A desktop robot arm stands on four of these feet, 20 a year in all. Each one carries the end of a flat stand arm, 4 mm thick, whose top face must lie 28 mm above the table. The end is rounded at 7 mm radius about a 4.5 mm hole for an M4 x 10 screw, and from there the sides spread by 11° each toward the machine. The foot must keep the plate from turning, and no part of the foot itself may stand above the plate.

The load is up to 6 N downward. So that the machine can't tip when it leans out, the outermost support must be at least 50 mm beyond the hole, away from the machine, but no part may reach more than 80 mm beyond it. It stands on smooth benches indoors and mustn't rock or slide; we stock self-adhesive rubber pads, 6 mm across and 2 mm high.

On three points a foot can't rock by itself, so it is a 20 mm post on three toes, one of them pointing straight outward. The pad centres are 57 mm from the hole, which meets the 50 mm. Each pad sits in a recess 0.6 mm deep and lifts the print by 1.4 mm, so the post is 26.6 mm high.

Four feet on one plate make twelve points, though, so the machine can still rock where the prints or the bench are uneven. Once it is assembled, stand it on its bench and try a slip of paper under the four outer pads. Where it passes, pack the recess behind the pad with 0.1 mm tape, until all four bear.

The post's top has a pocket 4 mm deep with the plate's outline and 0.3 mm of play. Its rim, about 2.7 mm thick round the tip and thinning to an edge toward the machine, stops the plate from turning by more than a few degrees should the screw slip, so one screw is enough. Below the pocket a 5 mm hole, 8 mm deep, takes an M4 insert.

It is printed in PLA as it stands. 6 N at the outer pad bends the toe's root by about 0.3 N m, which is little for a section some 15 mm wide and 20 mm high, so a 25% fill will do. Toward the tip the toe falls to 5 mm high and 10 mm wide.

The part in CadQuery (millimetres):

```python
"""Foot. A post on three toes; its top takes one tip of the star, the stand's flat plate with four arms.

The origin is on the hole's axis, at the print's underside, 1.4 mm above the table; +x points away from the machine."""

import math
import cadquery as cq

PLAY = 0.3  # on each side of the plate, and on the diameter of the pads
FOOT_INSERT_D, FOOT_INSERT_L = 5, 6  # M4 heat-set insert
STAR_TOP = 28
STAR_T = 4
STAR_R = 105
STAR_TIP_R = 7
STAR_HUB_R = 52
STAR_ARM_W = 36
FOOT_D, FOOT_LIFT = 20, 1.4
TOE_L, TOE_ROOT_W, TOE_TIP_W, TOE_ROOT_H, TOE_TIP_H = 62, 16, 10, 20, 5
PAD_D, PAD_H = 6, 2


def polar(r, angle):
    return r * math.cos(math.radians(angle)), r * math.sin(math.radians(angle))


def star_room():
    """The star's outline with play, for the pocket that takes its tip."""
    root = math.sqrt(STAR_HUB_R**2 - (STAR_ARM_W / 2) ** 2)
    dx, dy = STAR_R - root, STAR_ARM_W / 2
    x, y = polar(STAR_TIP_R, math.degrees(math.atan2(dy, -dx) - math.acos(STAR_TIP_R / math.hypot(dx, dy))))
    return (
        cq.Workplane("XY", origin=(0, 0, height))
        .moveTo(-dx, -dy)
        .lineTo(x, -y)
        .threePointArc((STAR_TIP_R, 0), (x, y))
        .lineTo(-dx, dy)
        .close()
        .offset2D(PLAY)
        .extrude(-STAR_T)
    )


height, tip = STAR_TOP - FOOT_LIFT, TOE_L - TOE_TIP_W / 2
slope = (TOE_ROOT_H - TOE_TIP_H) / (TOE_L - FOOT_D / 2)
toe_side = (
    cq.Workplane("XZ")
    .polyline([(0, 0), (TOE_L, 0), (TOE_L, TOE_TIP_H), (0, TOE_ROOT_H + slope * FOOT_D / 2)])
    .close()
    .extrude(TOE_ROOT_W, both=True)
)
toe = (
    cq.Workplane("XY")
    .moveTo(tip, TOE_TIP_W / 2)
    .lineTo(0, TOE_ROOT_W / 2)
    .lineTo(0, -TOE_ROOT_W / 2)
    .lineTo(tip, -TOE_TIP_W / 2)
    .tangentArcPoint((tip, TOE_TIP_W / 2), relative=False)
    .close()
    .extrude(height)
    .intersect(toe_side)
    .faces(">Z")
    .edges("not <X")
    .fillet(2)
)

foot = cq.Workplane("XY").circle(FOOT_D / 2).extrude(height).faces(">Z").edges().chamfer(0.8)
for angle in range(0, 360, 120):
    foot = foot.union(toe.rotate((0, 0, 0), (0, 0, 1), angle))

insert_hole = (
    cq.Workplane("XY", origin=(0, 0, height - STAR_T))
    .circle(FOOT_INSERT_D / 2)
    .extrude(-(FOOT_INSERT_L + 2))
)
pads = (
    cq.Workplane("XY")
    .polarArray(tip, 0, 360, 3)
    .circle((PAD_D + PLAY) / 2)
    .extrude(PAD_H - FOOT_LIFT)
)

result = foot.cut(star_room()).cut(insert_hole).cut(pads)
```
